Links a robot's tool flange to a cinema camera, which sits to one side of the flange's axis.

Datum: flange centre, x toward the lens.
- Below: an 80 mm adaptor disc, 16 mm thick, with a spigot 31.5 mm across and 4 mm high, M6 screws from above on a 50 mm circle at 45°, and a 6 mm pin at (25, 0).
- Above: a block 35 mm high, from x = −126 to −42, with the camera on it.
- Two 3/8-16 screws, 50.8 mm long, come up through this part and the block at x = −80 and −105. They must stand 5.5 mm out of the block.
- Cable clips with M6 screws at (54, 0) and (−165, −14).
- The package weighs 20 kg. Fast moves make it 700 N, taken at the camera screws.
- Keep it light; 40 a year, outdoors too.

The camera screws set one dimension. Of their 50.8 mm, 5.5 stand out and 35 lie in the block, so their heads must bear 10.3 mm below it. I take a 12 mm plate and sink 16 mm seats 1.7 mm into its underside.

The plate overhangs the 80 mm disc. From the nearer flange screws to the middle of the camera screws is 75 mm, so 700 N pulling away from the disc bends it with 52 Nm. The section there, 80 by 12 mm less two 6.6 mm holes, sees 33 MPa, low for 6061.

It runs from x = −178 to 60, far enough to hold both cable clips in tapped holes, with 12 mm corners that don't snag the cable.

A 31.5 mm bore centres it on the spigot. The pin only sets the angle, so its hole is 6.1 mm. Everything is milled from the two faces, then anodised.

The model, in FreeCAD:

```python
"""Camera plate."""

import math
import FreeCAD as App
import Part
from FreeCAD import Vector

LEAD_IN = 0.5
FLANGE_BORE, FLANGE_PCD = 31.5, 50  # ISO 9409-1-50-4-M6
ADAPTOR_T, MOUNT_T, MOUNT_X, MOUNT_W, RISER = 16, 12, (-178, 60), 80, (84, 35, 92)  # riser: length, height, width
CAMERA_SCREWS = [(-80, 0), (-105, 0)]
CAMERA_SCREW_L, CAMERA_SCREW_OUT = 50.8, 5.5  # what stands out of the rod block, ISO 1222
LOOM_CLIPS = [(54, 0), (-165, -14)]
ORIGIN = [(0, 0)]
CLEARANCE = {3: 3.4, 4: 4.5, 5: 5.5, 6: 6.6, 8: 9, 10: 11, 12: 13.5, 16: 17.5}


def polar(radius, angle):
    return radius * math.cos(math.radians(angle)), radius * math.sin(math.radians(angle))


def bolt_circle(d, count, start=0):
    return [polar(d / 2, start + 360 * k / count) for k in range(count)]


def drilled(spots, d, depth=MOUNT_T):
    """Cylinders to cut, from the underside of the plate up."""
    return [Part.makeCylinder(d / 2, depth, Vector(x, y, ADAPTOR_T)) for x, y in spots]


FLANGE_SCREWS = bolt_circle(FLANGE_PCD, 4, 45)
FLANGE_DOWEL = [(FLANGE_PCD / 2, 0)]
MOUNT_Z = ADAPTOR_T + MOUNT_T
CAMERA_Z = MOUNT_Z + RISER[1]
CAMERA_SCREW_SEAT = CAMERA_Z + CAMERA_SCREW_OUT - CAMERA_SCREW_L

plate = Part.makeBox(MOUNT_X[1] - MOUNT_X[0], MOUNT_W, MOUNT_T, Vector(MOUNT_X[0], -MOUNT_W / 2, ADAPTOR_T))
corners = [e for e in plate.Edges if e.BoundBox.ZLength > MOUNT_T / 2]
plate = plate.makeFillet(12, corners)

tools = drilled(ORIGIN, FLANGE_BORE)
tools += drilled(FLANGE_SCREWS, CLEARANCE[6])
tools += drilled(FLANGE_DOWEL, 6.1)
tools += drilled(CAMERA_SCREWS, 10)
tools += drilled(LOOM_CLIPS, 6)
tools += drilled(CAMERA_SCREWS, 16, CAMERA_SCREW_SEAT - ADAPTOR_T)
tools.append(Part.makeCone(FLANGE_BORE / 2, FLANGE_BORE / 2 + LEAD_IN, LEAD_IN, Vector(0, 0, MOUNT_Z - LEAD_IN)))
for tool in tools:
    plate = plate.cut(tool)

result = plate.removeSplitter()
Part.show(result)
```
